Lower half of a battery housing on a dolly's rear wall; about 10 kg inside, splashed. x from the wall, y from its middle, z from the floor.

- Wall: M6 threads, y ±201.5, z 84 and 122; 26 mm cable hole, y 168, z 112. The wall sags under load.
- Floor, underside z 52. Guides, M3: x 17.2 and 116.8, y -295, -163, -31, 101. Bracket, 3 mm rivets: x 27 and 107, y 158 and 328. Receiver, M4: x 92, y 226 and 314. Fuses, M4: x 34, y 226 and 274. Hinge, 3 mm rivets: y -342, five from x 14.7, pitch 25.4.
- Lid, 1.9 thick, y ±350: front edge hooks down beside the wall to z 134; rear inner face x 153.1, M5 at y ±47, ±141, ±235, ±329, z 84 and 115 in turn from y -329.
- Latch keeper, shank 7.1: rear, y -342.5, z 107.
- Door: lower rear corner cut 45 degrees from x 130.

150 yearly.

One sheet with three bends gives a front wall, a floor, the 45 degree corner and a rear wall, with no welds. I use S355, 1.9 thick and powder-coated: stiff, cheap and good against knocks. It is 700 long, like the lid.

The front wall stands 2.5 off the frame, on spacers, so that the lid's 1.9 edge can hook into the gap. It rises to z 144 and laps the lid by 10. The four M6 holes lie at y ±201.5 only, two places that move alike when the frame sags, so the tray isn't twisted. In line with them the rear wall has 8 mm holes for the driver; the lid hides these.

The rear wall stops at z 132 and lies against the lid. Its eight 6.4 holes take M5 clinch nuts, since 1.9 mm is too thin for a good thread. The floor's holes are cut in the same laser run: 3.1 for rivets, 3.4 for M3 and 4.5 for M4.

The model, in CadQuery:

```python
"""Housing tray. Here x counts from the frame's middle, so the wall lies at x 178; y and z are the brief's."""

import math
import cadquery as cq

SIDES = (-1, 1)
FRAME_W = 356
COVER_SCREWS = ((-201.5, 23), (0, 27), (201.5, 23))
SHEET_T = 1.9
BEND_R = 2
BOX_X0 = FRAME_W / 2
BOX_X1 = 333
BOX_Y = 350
BOX_Z0 = 52
BOX_KNEE_X = 308
WALL_GAP = 2.5
TRAY_X0, TRAY_X1, TRAY_FRONT_Z, TRAY_REAR_Z = BOX_X0 + WALL_GAP, BOX_X1 - SHEET_T, 144, 132
WALL_SCREWS = [(y, z) for y, _ in COVER_SCREWS[::2] for z in (84, 122)]  # at two places along the wall only, which sag alike under load
DRIVER_HOLE = 8  # in the tray's rear wall, under the lid
LID_SCREW_PITCH, LID_SCREW_ZS = 94, (84, 115)
LID_SCREWS = [((k - 3.5) * LID_SCREW_PITCH, LID_SCREW_ZS[k % 2]) for k in range(8)]
GROMMET_Y, GROMMET_Z, GROMMET_D = 168, 112, 26
BRACKET_RIVETS = [(x, y) for x in (205, 285) for y in (158, 328)]
RECEIVER_AT, RECEIVER_PITCH, FUSE_AT, FUSE_PITCH = (270, 270), 88, (212, 250), 48
GUIDE_LIP = 4
GUIDE_SCREW_X = 11
GUIDE_SCREW_PITCH = 132
GUIDE_PLAY = 0.8
RIVET_XS = [192.7 + 25.4 * k for k in range(5)]
TRAY_RIVET_Y = -342
RIVET_HOLE = 3.1
LATCH_Z = 107
KEEPER_Y = -342.5
KEEPER_D = 7.1
PACK_W = 112
PACK_X = 245
PACK_Y = -97
CLEARANCE = {3: 3.4, 4: 4.5, 5: 5.5, 6: 6.6, 8: 9}
CLINCH = {3: (6.3, 4.2, 1.5), 4: (7.9, 5.4, 2), 5: (8.7, 6.4, 2)}

KNEE_TOP_Z = BOX_Z0 + TRAY_X1 - BOX_KNEE_X
KNEE_SETBACK = SHEET_T * math.tan(math.radians(45 / 2))
TRAY_SECTION = [(TRAY_X0, TRAY_FRONT_Z), (TRAY_X0, BOX_Z0), (BOX_KNEE_X, BOX_Z0), (TRAY_X1, KNEE_TOP_Z), (TRAY_X1, TRAY_REAR_Z)]
TRAY_INSIDE = [
    (TRAY_X0 + SHEET_T, TRAY_FRONT_Z),
    (TRAY_X0 + SHEET_T, BOX_Z0 + SHEET_T),
    (BOX_KNEE_X - KNEE_SETBACK, BOX_Z0 + SHEET_T),
    (TRAY_X1 - SHEET_T, KNEE_TOP_Z + KNEE_SETBACK),
    (TRAY_X1 - SHEET_T, TRAY_REAR_Z),
]
GUIDE_REACH = PACK_W / 2 + GUIDE_LIP + GUIDE_PLAY
GUIDE_SCREWS = [(PACK_X + s * (GUIDE_REACH - GUIDE_SCREW_X), PACK_Y + (k - 1.5) * GUIDE_SCREW_PITCH) for s in SIDES for k in range(4)]
TRAY_FLOOR_HOLES = [(x, y, RIVET_HOLE) for x, y in (*((x, TRAY_RIVET_Y) for x in RIVET_XS), *BRACKET_RIVETS)] + [(x, y, CLEARANCE[3]) for x, y in GUIDE_SCREWS]
RECEIVER_SCREWS = [(RECEIVER_AT[0], RECEIVER_AT[1] + s * RECEIVER_PITCH / 2) for s in SIDES]
FUSE_SCREWS = [(FUSE_AT[0], FUSE_AT[1] + s * FUSE_PITCH / 2) for s in SIDES]
TRAY_FLOOR_HOLES += [(x, y, CLEARANCE[4]) for x, y in RECEIVER_SCREWS + FUSE_SCREWS]
TRAY_FRONT_HOLES = [(y, z, CLEARANCE[6]) for y, z in WALL_SCREWS] + [(GROMMET_Y, GROMMET_Z, GROMMET_D)]
TRAY_REAR_HOLES = [(y, z, CLINCH[5][1]) for y, z in LID_SCREWS] + [(y, z, DRIVER_HOLE) for y, z in WALL_SCREWS] + [(KEEPER_Y, LATCH_Z, KEEPER_D)]


def holes_on(plane, holes):
    """A sketch of round holes, each (u, v, diameter)."""
    for u, v, d in holes:
        plane = plane.moveTo(u, v).circle(d / 2)
    return plane


tray = cq.Workplane("XZ").polyline(TRAY_SECTION + TRAY_INSIDE[::-1]).close().extrude(BOX_Y, both=True)
for corners, radius in ((TRAY_SECTION[1:-1], BEND_R + SHEET_T), (TRAY_INSIDE[1:-1], BEND_R)):
    for x, z in corners:
        tray = tray.edges(cq.selectors.NearestToPointSelector((x, 0, z))).fillet(radius)

tray = (
    tray
    .cut(holes_on(cq.Workplane("XY", origin=(0, 0, BOX_Z0)), TRAY_FLOOR_HOLES).extrude(SHEET_T))
    .cut(holes_on(cq.Workplane("YZ", origin=(TRAY_X0, 0, 0)), TRAY_FRONT_HOLES).extrude(SHEET_T))
    .cut(holes_on(cq.Workplane("YZ", origin=(TRAY_X1, 0, 0)), TRAY_REAR_HOLES).extrude(-SHEET_T))
)

result = tray
```
